Between a carousel's disc and the spindle above it there is a distance of 54 mm to bridge. The piece that does this must keep the disc true and pass on up to 130 N m.

Datum is the disc's top face. The disc is 15 mm thick with a 60 mm bore. The spindle's flange, 96 mm in diameter, lies on top at 54 mm, with a 49.9 mm spigot pointing 5 mm down. Six M8 screws on a 78 mm circle run from under the disc right through into the spindle. A screw must also reach up the middle to draw in the gearbox shaft.

A fixed sensor stands beside it, 55 mm from the axis at its nearest. The whole magazine has a mass limit, so aim below 1 kg. Build rate: 300 a year.

Torque is no problem: 130 N m on a 39 mm radius is about 560 N per screw, which the clamped faces carry by friction. So I can look at mass. In 6061 the piece weighs about 0.8 kg; in steel it would be 2.2 kg.

It is a turned ring, 98 mm outside and 50 mm inside. That puts 5.5 mm of wall outside the 9 mm screw holes, 9.5 mm inside them, and 6 mm of air to the sensor. The bore centres the spindle's spigot and leaves the way free for the drawing-in screw.

Below, a 59.9 mm spigot, 6 mm long, centres the disc. It is turned 0.1 mm under the disc's bore, to leave room for the anodising.

The two end faces must be parallel, since any error is enlarged at the rim of the disc. Edges are chamfered so that the spigots start easily.

CAD program (OpenSCAD, mm):

```openscad
// Hub.

$fn = 192;

CLEAR_M8 = 9;
EDGE = 0.8;
DISC_BORE = 60;
HUB_D = 98;
HUB_H = 54;
HUB_BORE = 50;
HUB_SPIGOT = 6;
HUB_PCD = 78;
HUB_SCREWS = 6;
FIT = 0.1;  // comes off each spigot, with room for the anodising

eps = 0.01;

// Half section of the hub, with its chamfered edges.
module hub_profile() {
    bore_r = HUB_BORE / 2;
    spigot_r = (DISC_BORE - FIT) / 2;
    hub_r = HUB_D / 2;

    polygon([
        [bore_r + EDGE, -HUB_SPIGOT],
        [spigot_r - EDGE, -HUB_SPIGOT],
        [spigot_r, -HUB_SPIGOT + EDGE],
        [spigot_r, 0],
        [hub_r - EDGE, 0],
        [hub_r, EDGE],
        [hub_r, HUB_H - EDGE],
        [hub_r - EDGE, HUB_H],
        [bore_r + EDGE, HUB_H],
        [bore_r, HUB_H - EDGE],
        [bore_r, -HUB_SPIGOT + EDGE]
    ]);
}

module hub_holes() {
    for (i = [0 : HUB_SCREWS - 1])
        rotate([0, 0, i * 360 / HUB_SCREWS])
            translate([HUB_PCD / 2, 0, -eps])
                cylinder(h = HUB_H + 2 * eps, d = CLEAR_M8);
}

module hub() {
    difference() {
        rotate_extrude() hub_profile();
        hub_holes();
    }
}

hub();
```
